Two shell halves of a hand-held instrument are held to its metal neck by this ring, tightened and loosened by fingers. Heights are measured from the neck's mouth. The neck is 19 mm across up to height 6.5 and has an M17 × 0.5 thread from 9 to 12.2. The halves have lips of 17 mm outside diameter from 12.4 up to the shell's foot, whose face at 14 the ring must press with about 130 N. Run back toward the mouth, it has to free the lips completely. The lamp inside warms the neck, and the clamp must not slacken. Yearly need: 40,000.

A warm neck and a lasting clamp load point to a plastic that creeps little, so the ring is PBT with 30% glass. It is moulded with its grip ribs and a small bore, then bored and threaded, which keeps the fine thread true to the face.

The length follows from the space. Between the neck's wide end at 6.5 and the foot at 14 there are 7.5 mm. A ring of 5.5 mm can run back 2 mm, and the lips need 1.6 mm.

The front end is counterbored to 17.2 mm, which clears the lips by 0.1 mm all round, so the ring clamps by its face alone. Outside it is 19.5 mm across, just proud of the neck, with 72 ribs 0.2 mm deep. The wall stays near 1 mm, and the ribs are drafted along the pull.

The part in CadQuery (millimetres):

```python
"""Retaining ring. z = 0 is its end toward the neck's mouth, at height 8.5 when tightened; z points to the shell's foot."""

from math import cos, pi, radians, sin, tan
import cadquery as cq

PLAY = 0.1
FOOT_Y = 14
LIP_D = 17
THREAD_D = 17
THREAD_Y = (9, 12.2)
RING_D, RING_Y, RING_EDGE, RING_RIBS = 19.5, 8.5, 0.5, 72
RIB_DEPTH = 0.2


def ribs(d, count, band):
    """A straight knurl between two heights, with draft."""
    corners = [(2 * pi * (k + part) / count, sunk) for k in range(count) for part, sunk in ((-0.2, 0), (0.2, 0), (0.5, RIB_DEPTH))]
    sections = []
    for z in band:
        r = d / 2 - (z - band[0]) * tan(radians(0.8))
        sections.append([((r - sunk) * cos(a), (r - sunk) * sin(a)) for a, sunk in corners])
    return (
        cq.Workplane("XY", origin=(0, 0, band[0]))
        .polyline(sections[0]).close()
        .workplane(offset=band[1] - band[0])
        .polyline(sections[1]).close()
        .loft(ruled=True)
    )


height = FOOT_Y - RING_Y
ring = (
    cq.Workplane("XY")
    .circle(RING_D / 2 - RIB_DEPTH - 0.1)
    .extrude(height)
    .faces("<Z").edges().fillet(RING_EDGE - 0.1)
    .union(ribs(RING_D, RING_RIBS, (RING_EDGE, height - RING_EDGE / 2)))
    .faces(">Z").workplane(origin=(0, 0, height))
    .cboreHole(THREAD_D, LIP_D + 2 * PLAY, FOOT_Y - THREAD_Y[1])
)

result = ring
```
